This shaft carries a 70° turn through the wall of an SF6 tank to the contacts inside, normally with 28 N m and with up to 82 N m if they jam; 6,000 are needed a year. With z 0 at the rear face of the crank outside and positive z towards the operator, a 6 mm thick crank and a damper up to z 30 need a 14 mm square, and a plastic indicator sits on the same square up to z 41, where a 2 mm web with a 10.2 mm hole begins, which ends at z 43 under an M6 bolt. Two 20 mm bushes lie at z -12 to -27 and -64 to -79, in a housing that ends at those outer limits, with O-rings at z -39 and -52 that must stay tight for 30 years; inside the tank an insulating arm, from z -83 rearwards, takes a 20 mm square up to 31 deep and a 5 mm cross pin at z -99.

The seals decide this part: the journal must stay smooth and free of rust for 30 years. I turn it from 17-4PH stainless, age it hard and grind the journal to 19.96 mm.

A 25 mm collar bears on the housing from the gas side, and a circlip in a 1.3 mm groove holds it from outside, with 0.2 mm of play at each end. A relief beside the collar lets the grinding wheel run out. Both O-rings slide over the circlip groove as the shaft goes in from the gas side, and sharp edges could cut them, so I round both edges by 0.2 mm. The groove is 0.48 mm deep, which leaves 0.28 mm of flat wall to hold the circlip; that is enough, as the gas pushes the shaft onto its collar and not onto the circlip.

The 20 mm square for the arm is milled on the collar's diameter and is 30 mm long, with the cross hole through it. The 14 mm square outside runs from the crank to the nose, so crank and damper share one set of flats. At 82 N m it sees about 150 MPa in torsion, far below what this steel bears.

The nose has a blind M6 thread, which leaves the shaft solid under the crank and gives the gas no way out.

The model, in FreeCAD:

```python
"""Main shaft."""

import FreeCAD as App
import Part
from FreeCAD import Vector

SHAFT_D = 20
SHAFT_SQUARE = 14
HOUSING_Y = (338, 405)
ARM_Y = (409, 446)
CRANK_Y = 326
CRANK_T = 6
PITCH = {2: 0.4, 3: 0.5, 4: 0.7, 6: 1, 8: 1.25, 10: 1.5, 12: 1.75}
CORE = {2: 1.6, 3: 2.5, 4: 3.3, 6: 5, 8: 6.8, 10: 8.5, 12: 10.2}


def tapped(d, mouth, end):
    """The core hole of a blind thread goes two pitches deeper."""
    core_end = end - 2 * PITCH[d]
    thread = Part.makeCylinder(d / 2, mouth - end, Vector(0, 0, end))
    core = Part.makeCylinder(CORE[d] / 2, mouth - core_end, Vector(0, 0, core_end))
    return thread.fuse(core)


def turned(*profile):
    """A closed profile of (diameter, z), revolved about z."""
    points = [Vector(d / 2, 0, z) for d, z in profile]
    face = Part.Face(Part.makePolygon(points + points[:1]))
    return face.revolve(Vector(0, 0, 0), Vector(0, 0, 1), 360)


def recess(d, z0, z1, outer=40):
    """A square groove, down to the diameter d."""
    return turned((d, z0), (outer, z0), (outer, z1), (d, z1))


def squared(flats, z0, z1):
    """Four flats milled on a shaft."""
    around = Part.makeBox(40, 40, z1 - z0, Vector(-20, -20, z0))
    return around.cut(Part.makeBox(flats, flats, z1 - z0, Vector(-flats / 2, -flats / 2, z0)))


def rounded(shaft, r, d, z0, z1):
    """Rounds a groove's two outer edges, which lie on the diameter d."""
    on_edge = lambda v: abs(Vector(v.X, v.Y, 0).Length - d / 2) < 0.01 and z0 - 0.01 < v.Z < z1 + 0.01
    return shaft.makeFillet(r, [e for e in shaft.Edges if all(on_edge(v) for v in e.Vertexes)])


INDICATOR_WEB = (35, 37)
SHAFT_NOSE = CRANK_T + INDICATOR_WEB[1]
ARM_CROSS_PIN = 16
ARM_SQUARE = 20
JOURNAL_D, SHAFT_COLLAR, SHAFT_SHOULDER = SHAFT_D - 0.04, CRANK_Y - HOUSING_Y[1] - 0.2, CRANK_Y - ARM_Y[0]
SHAFT_ENDS, SHAFT_THREAD = (SHAFT_SHOULDER - 30, SHAFT_NOSE), (6, SHAFT_NOSE, SHAFT_NOSE - 18)


def make_main_shaft():
    """z runs from the crank's shoulder towards the operator. The indicator's bolt seats on the nose."""
    (rear, nose), groove = SHAFT_ENDS, CRANK_Y - HOUSING_Y[0] + 0.2
    shaft = turned((0, rear), (23, rear), (25, rear + 1), (25, SHAFT_COLLAR), (JOURNAL_D, SHAFT_COLLAR),
                   (JOURNAL_D, -3), (18, 0), (18, nose - 3), (16, nose - 2), (10, nose - 2), (10, nose), (0, nose))
    shaft = shaft.cut(recess(19, groove, groove + 1.3))
    shaft = rounded(shaft, 0.2, JOURNAL_D, groove, groove + 1.3)  # both O-rings slide over these edges
    shaft = shaft.cut(recess(19.4, SHAFT_COLLAR, SHAFT_COLLAR + 2))  # run-out of the grinding wheel
    shaft = shaft.cut(tapped(*SHAFT_THREAD))
    shaft = shaft.cut(squared(SHAFT_SQUARE, 0, nose))
    shaft = shaft.cut(squared(ARM_SQUARE, rear, SHAFT_SHOULDER))
    cross_hole = Part.makeCylinder(5 / 2, 30, Vector(0, -15, SHAFT_SHOULDER - ARM_CROSS_PIN), Vector(0, 1, 0))
    return shaft.cut(cross_hole).removeSplitter()


result = make_main_shaft()
Part.show(result)
```
